Every pressure tank has to show its rating, serial number and test data for as long as it is in use.

- The data is stamped in after the tank has passed its water test, so it differs on each of 600 tanks a year.
- It is tack welded to a flat steel face 130 mm wide and 93 mm high, and needs room for the tacks on all sides.
- Compressor room: damp, oily, wiped down now and then. It stays unpainted and must remain legible.
- People brush past it, so it may have no sharp corners.

Legibility without paint in a damp room points to stainless steel 304, which also takes tack welds and stamped characters. A printed label would be cheaper, but could not be stamped or welded on.

The plate is 110 × 75 mm. On the face provided that leaves 10 mm at each side and 9 mm above and below for the tacks. At 1 mm it is thin enough to stamp by hand and lies flat on the steel behind it.

Corners are rounded to 4 mm so that they don't catch on sleeves or cloths. The blank is laser cut, which needs no tool at this volume, and then tumbled to take off the burr.

CAD program (build123d, mm):

```python
"""Nameplate."""

from build123d import *

NAMEPLATE_WIDTH, NAMEPLATE_HEIGHT, NAMEPLATE_T, NAMEPLATE_CORNER = 110, 75, 1, 4

with BuildPart() as plate:
    with BuildSketch():
        RectangleRounded(NAMEPLATE_WIDTH, NAMEPLATE_HEIGHT, NAMEPLATE_CORNER)
    extrude(amount=NAMEPLATE_T)

result = plate.part
```
